- Closes the underside of a robot's base and anchors the supply harness just inside the connector.
- It lies in a round recess, 147 mm across and 4 mm deep. The base stands on a flat steel plate, so nothing may project from the recess.
- The recess floor has four M3 threads on a 138 mm circle, at 45° to the connector's direction. The screws' button heads are 1.65 mm high.
- The harness runs along the line from connector to centre. Its clip needs an M3 post whose top is 12 mm above the cover's outer face, centred 45 mm from the middle toward the connector and 7 mm to the right, seen from above and facing the connector.
- Load: hand pull on the harness during assembly.
- Quantity: 400 a year.

A flat disc does the job, so it is laser cut from sheet with no forming. It is 146 mm across, which leaves 0.5 mm all round in the recess.

The thickness is 2 mm. Sheet and screw head together take 3.65 of the 4 mm, so the heads stay clear of the steel plate; 2.5 mm sheet would let them touch.

The post is a standoff clinched into a 4.2 mm hole. That needs no welding and no screw head underneath. 5052-H32 is soft enough for the standoff to bite into.

Four 3.4 mm holes take the M3 screws, with 2.3 mm of metal outside them.

The model, in build123d:

```python
"""Base cover. z = 0 on its outer face, toward the steel plate; +x points to the connector."""

from collections import namedtuple
from dataclasses import dataclass
from math import radians, tan
from build123d import *

Bolts = namedtuple("Bolts", "count m length circle start", defaults=[0])
CLEARANCE = {2: 2.4, 3: 3.4, 4: 4.5, 5: 5.5, 6: 6.6, 8: 9}
DRILL_POINT = 140
COVER_D = 146
COVER_T = 2
COVER_SCREWS = Bolts(4, 3, 6, 138, 45)
CLAMP_ASIDE = -7
BASE_CLAMP_AT = 45
CLINCH_HOLE = 4.2


class Round(float):
    """A corner's radius; a plain number there is a chamfer."""


def section(*corners):
    """Half section of a turned shape, from corners (diameter, z) or (diameter, z, chamfer or Round)."""
    points = [Vector(c[0] / 2, c[1]) for c in corners]
    ends = []
    for k, (here, corner) in enumerate(zip(points, corners)):
        size = corner[2] if len(corner) > 2 else 0
        back, on = (points[k - 1] - here).normalized(), (points[(k + 1) % len(points)] - here).normalized()
        reach = size / tan(radians(back.get_angle(on) / 2)) if isinstance(size, Round) else size
        ends.append((here + back * reach, here + on * reach, -back, size))
    with BuildSketch(Plane.XZ) as sketch:
        with BuildLine():
            for k, (enter, leave, heading, size) in enumerate(ends):
                if (enter - ends[k - 1][1]).length > 1e-6:
                    Line(ends[k - 1][1], enter)
                if isinstance(size, Round):
                    TangentArc(enter, leave, tangent=heading)
                elif size:
                    Line(enter, leave)
        make_face()
    return sketch.sketch.face()


def ring(bore, d, z0, z1, edge=0):
    return section((bore, z0, edge if bore else 0), (d, z0, edge), (d, z1, edge), (bore, z1, edge if bore else 0))


def angles(bolts):
    return [bolts.start + 360 * k / bolts.count for k in range(bolts.count)]


def above(bolts, z):
    """Places on a bolt circle, looking along +z."""
    return [Rot(0, 0, a) * Pos(bolts.circle / 2, 0, z) for a in angles(bolts)]


@dataclass
class Holes:
    """Like holes. Each place is a mouth, with z pointing out of the metal."""

    places: list
    d: float
    depth: float
    through: bool = False
    thread: tuple = ()  # diameter, pitch, depth
    counterbore: tuple = ()  # diameter, depth
    countersink: float = 0
    reamed: bool = False


def clear(places, m, depth, **more):
    return Holes(places, CLEARANCE[m], depth, True, **more)


def drill(*sets):
    """Cuts the holes into the piece that is being built."""
    for h in sets:
        lead, end = 2, -h.depth - 0.6 * h.through
        core = h.d - 0.2 * (h.reamed and not h.through)
        d, full = (h.thread[0], -h.thread[2]) if h.thread else (h.d, end + h.reamed)
        if h.counterbore:
            wall = [(h.counterbore[0], lead), (h.counterbore[0], -h.counterbore[1]), (d, -h.counterbore[1])]
        elif h.countersink:
            wall = [(h.countersink + 2.4, 1.2), (d, (d - h.countersink) / 2)]
        else:
            wall = [(d, 0.1)]
        if h.through:
            wall += [(d, end), (0, end)]
        else:
            wall += [(d, full), (core, full)] * (d > core) + [(core, end), (0, end - core / 2 / tan(radians(DRILL_POINT / 2)))]
        tool = Solid.revolve(section((0, wall[0][1]), *wall), 360, Axis.Z)
        add([at * tool for at in h.places], mode=Mode.SUBTRACT)


COVER_POST = Rot(0, 0, 180) * Pos(-BASE_CLAMP_AT, -CLAMP_ASIDE, 0)  # the post under the harness's clip; its own x runs away from the connector


def base_cover_holes():
    return [clear(above(COVER_SCREWS, COVER_T), 3, COVER_T), Holes([COVER_POST * Pos(0, 0, COVER_T)], CLINCH_HOLE, COVER_T, True)]


outline = ring(0, COVER_D, 0, COVER_T)
holes = base_cover_holes()

with BuildPart() as piece:
    revolve(outline, Axis.Z)
    drill(*holes)

result = piece.part
```
